A spotlight on the deck of an outdoor robot has to be aimed by hand, sideways and up or down, and then stay put on gravel paths. This part holds it. Heights are from the top of the foot below.

- Foot: a round post 18 mm across, with one M6 bolt down its axis.
- Lamp: 200 g, 71 mm across its two pivot bosses, each with an M5 thread.
- Pivot line: level, 59 mm up, centred over the bolt.
- The lamp sweeps a radius of 40 mm about that line.
- Jolts of 5 g, so 10 N in any direction.
- Rain and sun. 300 a year.

Two directions of aim call for two pivots: the M6 bolt turns the bracket, and the M5 screws tip the lamp. A U of 2.5 mm mild steel gives both in one laser-cut strip with two bends, powder coated.

The inside width is the lamp's 71 mm, so the pivot screws clamp the legs on its bosses without bending them far. The legs are 68 mm high, which leaves 9 mm above the pivot, and their top corners are rounded to 8 mm. They stand deep and close together, so the second bend needs a gooseneck punch.

The lamp clears the base by 59 − 2.5 − 40 = 16.5 mm, enough for the bolt's head. A sideways jolt puts 5 N on each 20 mm wide leg: 5 × 56.5 / 20.8 mm³ = 14 MPa at its root, so the aim does not shift by yielding.

CAD program (build123d, mm):

```python
"""Lamp bracket."""

import math
from build123d import *

DECK_Z = 355
LAMP_Z = 431
LAMP_FOOT_H = 17
YOKE_W = 76
YOKE_T = 2.5
CLEAR = {3: 3.4, 4: 4.5, 5: 5.5, 6: 6.6, 8: 9}
DOWN = (Align.CENTER, Align.CENTER, Align.MAX)
FLIP = Rot(180, 0, 0)


def facing(point, normal, x_dir=None):
    """A place whose z points out of a face."""
    return Plane(point, x_dir=x_dir or ((0, 1, 0) if abs(normal[0]) > 0.9 else (1, 0, 0)), z_dir=normal).location


def drill(places, diameter, depth):
    with Locations(*places):
        Cylinder(diameter / 2, depth, align=DOWN, mode=Mode.SUBTRACT)


def fold(thickness, inside, base, *flanges, radius=None):
    """Sheet metal from the sharp outlines of one side. A flange is (number of the wall it hangs on, outline); the base is wall 0.
    Each shared edge becomes a bend, and walls that only meet are cut back for a corner seam. The metal lies toward inside."""
    radius = radius or thickness
    walls = [[Vector(p) for p in outline] for outline in (base, *(f[1] for f in flanges))]
    edges = lambda wall: list(zip(wall, wall[1:] + wall[:1]))
    normal = lambda wall: sum((p.cross(q) for p, q in edges(wall)), Vector()).normalized()

    def shared(one, other):
        for i, (p, q) in enumerate(edges(one)):
            way = (q - p).normalized()
            for j, ends in enumerate(edges(other)):
                runs = [(e - p).dot(way) for e in ends]
                if all((e - p).cross(way).length < 1e-3 for e in ends) and min(max(runs), (q - p).length) - max(min(runs), 0) > 1:
                    return i, j, runs[0] < runs[1]

    if normal(walls[0]).dot(Vector(inside)) < 0:
        walls[0].reverse()
    for k, (parent, _) in enumerate(flanges, 1):
        if shared(walls[parent], walls[k])[2]:
            walls[k].reverse()
    cuts, bends = [[0] * len(wall) for wall in walls], []
    for k in range(1, len(walls)):
        for other in range(k):
            if meet := shared(walls[other], walls[k]):
                i, j, _ = meet
                p, q = edges(walls[k])[j]
                angle = normal(walls[other]).get_angle(normal(walls[k]))
                side = 1 if normal(walls[k]).cross(q - p).dot(normal(walls[other])) > 0 else -1
                reach, bent = radius + thickness * (side > 0), other == flanges[k - 1][0]
                cuts[other][i] = cuts[k][j] = (reach if bent else thickness + 0.1) * math.tan(math.radians(angle / 2))
                bends += [(other, i, k, j, side * reach, side * angle)] * bent
    flats = []
    for wall, cut in zip(walls, cuts):
        up = normal(wall)
        lines = [(p + up.cross(q - p).normalized() * c, (q - p).normalized()) for (p, q), c in zip(edges(wall), cut)]
        flats.append([p + u * ((q - p).cross(v).dot(up) / u.cross(v).dot(up)) for (p, u), (q, v) in zip(lines[-1:] + lines[:-1], lines)])
    solids = [Solid.extrude(Face(Wire.make_polygon(flat)), normal(flat) * thickness) for flat in flats]
    for parent, i, k, j, reach, angle in bends:
        (p, q), up = edges(flats[parent])[i], normal(flats[parent])
        way = (q - p).normalized()
        runs = sorted((e - p).dot(way) for e in edges(flats[k])[j])
        a, b = p + way * max(runs[0], 0), p + way * min(runs[1], (q - p).length)
        solids.append(Solid.revolve(Face(Wire.make_polygon([a, b, b + up * thickness, a + up * thickness])), abs(angle), Axis(p + up * reach, way * -math.copysign(1, angle))))
    return solids[0].fuse(*solids[1:], tol=1e-4).clean()


def level(z, x0, x1, y0, y1):
    return [(x0, y0, z), (x1, y0, z), (x1, y1, z), (x0, y1, z)]


def side_wall(x, *corners):
    return [(x, y, z) for y, z in corners]


def upright(x, y0, y1, z0, z1):
    return side_wall(x, (y0, z0), (y1, z0), (y1, z1), (y0, z1))


def channel(width, depth, height, thickness):
    """A U of strip, open toward +z, with its legs at both ends of x."""
    return fold(thickness, (0, 0, 1), level(0, -width / 2, width / 2, -depth / 2, depth / 2), *[(0, upright(s * width / 2, -depth / 2, depth / 2, 0, height)) for s in (1, -1)])


def leg_holes(width, height):
    return [facing((s * width / 2, 0, height), (s, 0, 0)) for s in (1, -1)]


pivot = LAMP_Z - DECK_Z - LAMP_FOOT_H
with BuildPart() as bracket:
    add(channel(YOKE_W, 20, pivot + 9, YOKE_T))
    fillet(bracket.edges().filter_by(Axis.X).group_by(Axis.Z)[-1], 8)
    drill([FLIP], CLEAR[6], YOKE_T)
    drill(leg_holes(YOKE_W, pivot), CLEAR[5], YOKE_T)

result = bracket.part
```
